In our gate valve two discs are spread apart by rollers. One carries the seal. Yours backs it up against the opposite port and has no seal. Datum: the valve's middle plane, valve shut.

- Your inner face lies at 8 mm. Your outer face rests on a flat port seat at 16 mm, 200 to 220 mm in diameter.
- Eight hard ramp seats, 20 mm across and 4 mm thick, each with a 1.5 mm vent through it, sit flush in your inner face. They are evenly spaced on a 160 mm circle that straddles the axes, shifted 5 mm upwards.
- Two 7.9 mm locating pins, 42 mm above and below the centre, reach out to 12 mm. You slide 1.8 mm inwards on them.
- A spring cup passes through the centre: 32 mm body, 38 × 1.5 mm rim, flush outside.

The ramp seats push with 6.7 kN in all. Open, the disc parks 209.6 mm higher and must clear a 200 mm bore. Ultra-high vacuum; no trapped gas. 300 a year.

The parked height sets the diameter: 209.6 − 100 leaves a radius of 109.6 mm at most. At 218 mm the disc clears the bore by 0.6 mm and still laps the seat by 8 mm all round.

It is 304 plate, laser-cut, turned and milled. All eight pockets are milled 4 mm deep in one set-up, so the rollers share the load.

For a ring load at 80 mm radius on a 100 mm support, the bending moment is 6,700/4π × 0.416 = 222 N·mm per mm. Even if a 4 mm pocket floor carried its full share, the stress would be 6 × 222/4² = 83 MPa.

The pin holes are 6 mm deep, so the pins keep 0.2 mm of room when the disc moves in. Each has a 3 mm vent. Four 36 mm windows let gas pass, so no pressure builds up across a disc that has no seal.

The part in CadQuery (millimetres):

```python
"""Support plate. Its inner face is at z = 0, 8 mm out from the valve's middle plane; z points outwards and y up."""

from math import cos, radians, sin
import cadquery as cq

BREAK = 0.4  # the chamfer on cut edges that a hand meets
PLATE_D = 218
PLATE_T = 8
LOCK_CIRCLE = 160
LOCK_PAIRS = 8
RAMP_D = 20
RAMP_T = 4
LAND = 5
DOWEL = 8
DOWEL_VENT = 3
DOWELS = [(0, -42), (0, 42)]
DOWEL_DEEP = 6
WINDOW_D, WINDOW_CIRCLE = 36, 94
CUP_D = 32
CUP_RIM = (38, 1.5)


def polar(length, angle):
    return length * cos(radians(angle)), length * sin(radians(angle))


def circle_of(d, count):
    """Evenly spaced places that straddle the axes."""
    return [polar(d / 2, (k + 0.5) * 360 / count) for k in range(count)]


LOCKS = circle_of(LOCK_CIRCLE, LOCK_PAIRS)
RAMPS = [(x, y + LAND) for x, y in LOCKS]


def turned(outside):
    """A turned piece from its rising outer profile."""
    return (
        cq.Workplane("XZ")
        .polyline([*outside, (0, outside[-1][1]), (0, outside[0][1])])
        .close()
        .revolve(360, (0, 0), (0, 1))
    )


CUP_SEAT = [(CUP_D / 2, 0), (CUP_D / 2, PLATE_T - CUP_RIM[1] - BREAK), (CUP_D / 2 + BREAK, PLATE_T - CUP_RIM[1]), (CUP_RIM[0] / 2, PLATE_T - CUP_RIM[1]),
            (CUP_RIM[0] / 2, PLATE_T - BREAK), (CUP_RIM[0] / 2 + BREAK, PLATE_T)]


def disc(thick):
    """A gate plate with the pockets for the seats and the locating pins in its inner face."""
    return (
        cq.Workplane("XY")
        .circle(PLATE_D / 2)
        .extrude(thick)
        .edges("%CIRCLE")
        .chamfer(0.5)
        .pushPoints(RAMPS)
        .circle(RAMP_D / 2)
        .cutBlind(RAMP_T)
        .pushPoints(DOWELS)
        .circle(DOWEL / 2)
        .cutBlind(DOWEL_DEEP)
    )


plate = (
    disc(PLATE_T)
    .cut(turned(CUP_SEAT))
    .pushPoints(DOWELS)
    .circle(DOWEL_VENT / 2)
    .cutBlind(PLATE_T)
    .pushPoints(circle_of(WINDOW_CIRCLE, 4))
    .circle(WINDOW_D / 2)
    .cutBlind(PLATE_T)
)

result = (
    plate.edges("%CIRCLE")
    .filter(lambda e: abs(e.radius() - WINDOW_D / 2) < 1e-4)
    .chamfer(BREAK)
)
```
